To wire a small quadcopter outside its body, we need a chassis that holds its electronics together and goes in as one unit. x is left from the centreline, y aft, z up from the ground; millimetres.

- Flight board: underside z 29.3, from y −12 to 33, holes at (±5.6, −9.5).
- Video board: underside z 25, holes at (±10.3, −24.5). All holes suit 1.4 × 5 screws from above.
- Downward camera: 7 × 7, centred at (0, −14), back face z 8.95.
- Battery plug: 10.8 wide, top z 15.6, y −11 to −5.6. Two 1.3 leads rise from it at (±2, −9.5).
- Two light pipes at (±6.7, −19.5), with collars topped at z 9.55. Their stems are 2.4 there and taper by 0.6° a side upward; guide them and keep the collars down.
- Battery: slides in from the tail, top z 16.5, nose stopping at y −4.7. Its nose may arrive a little high and must end up held down.
- Annual quantity: 200,000.

The seats lie at five heights, so one moulded piece saves a stack of brackets. ABS is stiff, and camera and plug can be glued to it.

A 0.9 mm deck at z 16.7 clears the battery by 0.2 mm. From it rise four posts, 2.8 mm at the top, cored for the screws: two to the flight board, two on arms to the video board. A hollow leg reaches down to the camera's back, with lips beside it. Two jaws hold the plug at its top edges, and a window lets its leads straight up.

Sleeves round the light pipes go down to z 9.6, just above the collars. Their bores narrow upward from 2.6 to 2.4 mm, like the pipes.

Toward the tail the deck runs on as a tongue 6.4 mm wide, whose end slopes up 3.5 mm between y 3 and 12. A battery nose that comes in high is led down under the deck. A spine stiffens the tongue, and a small post props its end against the flight board.

The model, in CadQuery:

```python
"""Keeper."""

from math import atan2, degrees, hypot, radians, tan
import cadquery as cq

PP_WALL = 0.85
DRAFT, BOSS_DRAFT = 0.6, 0.7  # flat walls; long bosses and bores
SLIP = 0.1  # each side of what drops into a moulded seat
PILOT_D = 1.1
PILOT_DEPTH = 4.8
BOSS_D = 2.8
LAMP_X, LAMP_Y = 6.7, -19.5
BELLY_Z = 3.9
FLOOR_Z = BELLY_Z + PP_WALL
FLOW_W = 7
FLOW_T = 4
FLOW_Z = FLOOR_Z + 2 * SLIP
PIPE_D = 2.4
COLLAR_TOP_Z = 9.55
LID_Z = 15.6
LID_T = 0.9
PACK_TOP_Z = LID_Z + LID_T
PLUG_W = 9.2
PLUG_H = 3.8
PLUG_Z = LID_Z - PLUG_H / 2
KEEPER_Z, KEEPER_T, KEEPER_SCREWS = PACK_TOP_Z + 2 * SLIP, 0.9, [(side * 5.6, -9.5) for side in (1, -1)]
TONGUE_W, RAMP_Y, RAMP_END_Y, RAMP_RISE, PROP_Y, PROP_D = 6.4, 3, 12, 3.5, 10.6, 1.6
WELL_Y = (-16.6, -11.2)
FLIGHT_Z = 29.3
VIDEO_Z = 25
VIDEO_SCREWS = [(side * 10.3, -24.5) for side in (1, -1)]


def lean(height, draft=DRAFT):
    """What the draft amounts to over a height."""
    return height * tan(radians(draft))


def block(x0, x1, y0, y1, z0, z1):
    """A box between these limits."""
    return cq.Workplane("XY", origin=(x0, y0, z0)).box(x1 - x0, y1 - y0, z1 - z0, centered=False)


def turned(points):
    """An outline of (radius, z) turned about the z axis."""
    return cq.Workplane("XZ").polyline(points).close().revolve(360, (0, 0, 0), (0, 1, 0))


def slab(points, width, plane="XZ"):
    """An outline on a plane, given a width evenly to both sides."""
    return cq.Workplane(plane).polyline(points).close().extrude(width / 2, both=True)


def post(d, z0, z1):
    """A round boss that is d across at its free end z0 and grows by the draft toward its root z1."""
    return turned([(0, z0), (d / 2, z0), (d / 2 + lean(abs(z1 - z0), BOSS_DRAFT), z1), (0, z1)])


def pilot(z, depth):
    """The hole for a thread-forming screw that goes down from z, with its lead-in; a greater depth cores a boss to its root."""
    r = PILOT_D / 2 + lean(PILOT_DEPTH / 2, BOSS_DRAFT)
    return turned([(0, z), (r + 0.15, z), (r, z - 0.3), (r - lean(depth, BOSS_DRAFT), z - depth), (0, z - depth)])


def keeper_ramp(top):
    """The ramp at the end of the keeper's tongue, from its underside up by top."""
    rise = [(RAMP_Y, KEEPER_Z), (RAMP_END_Y, KEEPER_Z + RAMP_RISE)]
    return slab(rise + [(y, z + top) for y, z in rise[::-1]], TONGUE_W, "YZ")


def keeper_well(wall=0):
    """The hollow leg that carries the flow camera, or with a wall the room in it."""
    width = FLOW_W + SLIP + 2 * (KEEPER_T - wall)
    length = WELL_Y[1] - WELL_Y[0] - 2 * wall
    z = FLOW_Z + FLOW_T + wall
    height = KEEPER_Z + KEEPER_T - z
    return (
        cq.Workplane("XY", origin=(0, sum(WELL_Y) / 2, z))
        .rect(width, length)
        .workplane(offset=height)
        .rect(width + 2 * lean(height), length + 2 * lean(height))
        .loft()
    )


def make_keeper():
    """Carries both boards, the flow camera and the battery plug, so that they are wired on the bench and go into the airframe as one.
    Its sleeves guide the light pipes, and its tongue holds the battery's nose down"""
    (x, y), deck, back, flank = KEEPER_SCREWS[0], KEEPER_Z + KEEPER_T, FLOW_Z + FLOW_T, PLUG_W / 2 + 0.8 + SLIP / 2
    arm = [(x - 1, y - 2), (x - 0.7, WELL_Y[0] + 0.6), (LAMP_X, LAMP_Y), VIDEO_SCREWS[0]]
    posts = [(KEEPER_SCREWS, FLIGHT_Z), (VIDEO_SCREWS, VIDEO_Z)]
    lamps = [(LAMP_X, LAMP_Y), (-LAMP_X, LAMP_Y)]
    strip = BOSS_D + 0.6

    arms = cq.Workplane("XY", origin=(LAMP_X, LAMP_Y, KEEPER_Z)).circle(PIPE_D / 2 + KEEPER_T + 0.3).extrude(KEEPER_T)
    for (x0, y0), (x1, y1) in zip(arm, arm[1:]):
        arms = arms.union(
            cq.Workplane("XY", origin=((x0 + x1) / 2, (y0 + y1) / 2, KEEPER_Z))
            .slot2D(hypot(x1 - x0, y1 - y0) + strip, strip, degrees(atan2(y1 - y0, x1 - x0)))
            .extrude(KEEPER_T)
        )
    middle = cq.Workplane("XY", origin=(0, y, KEEPER_Z))
    keeper = (
        middle.rect(2 * x, 5.4).extrude(KEEPER_T).edges("|Z").fillet(1)
        .union(middle.slot2D(2 * x + strip, strip).extrude(KEEPER_T))
        .union(block(-TONGUE_W / 2, TONGUE_W / 2, y, RAMP_Y, KEEPER_Z, deck))
        .union(arms)
        .union(arms.mirror("YZ"))
    )

    keeper = keeper.union(keeper_ramp(KEEPER_T))
    spine = [(y + 2.1, deck), (RAMP_Y, deck - 0.1), (PROP_Y, deck + 2.6), (PROP_Y, deck + 5), (y + 2.3, deck + 2)]
    keeper = keeper.union(slab(spine, KEEPER_T, "YZ"))
    # this post props the tongue against the flight board
    keeper = keeper.union(post(PROP_D, FLIGHT_Z, KEEPER_Z + RAMP_RISE - 0.1).translate((0, PROP_Y, 0)))

    keeper = keeper.union(keeper_well())
    # lips beside the flow camera
    lip = block(FLOW_W / 2 + SLIP / 2, FLOW_W / 2 + SLIP / 2 + KEEPER_T, *WELL_Y, back - 1, back)
    keeper = keeper.union(lip).union(lip.mirror("YZ"))

    # the battery plug's seat
    seat = slab(
        [
            (flank - 1.8, KEEPER_Z),
            (flank - 1.8, LID_Z),
            (flank, LID_Z),
            (flank, PLUG_Z + 0.4),
            (flank + 0.3, PLUG_Z),
            (flank + KEEPER_T, PLUG_Z),
            (flank + KEEPER_T + lean(3), KEEPER_Z),
        ],
        2.9,
    ).translate((0, y, 0))
    keeper = keeper.union(seat).union(seat.mirror("YZ"))

    for at in lamps:
        keeper = keeper.union(post(PIPE_D + 2 * KEEPER_T + 0.1, COLLAR_TOP_Z + SLIP / 2, KEEPER_Z).translate((*at, 0)))
    for places, z in posts:
        for at in places:
            keeper = keeper.union(post(BOSS_D, z, deck).translate((*at, 0)))
            keeper = keeper.cut(pilot(z, min(z - deck, 10.4)).translate((*at, 0)))

    keeper = keeper.cut(keeper_well(KEEPER_T))
    for at in lamps:  # the guides of the light pipes
        keeper = keeper.cut(post(PIPE_D, deck, COLLAR_TOP_Z).translate((*at, 0)))
    # the battery leads rise through this window
    return keeper.cut(block(-3.1, 3.1, y - 1.4, y + 1.6, KEEPER_Z, deck).edges("|Z").fillet(0.6))


result = make_keeper()
```
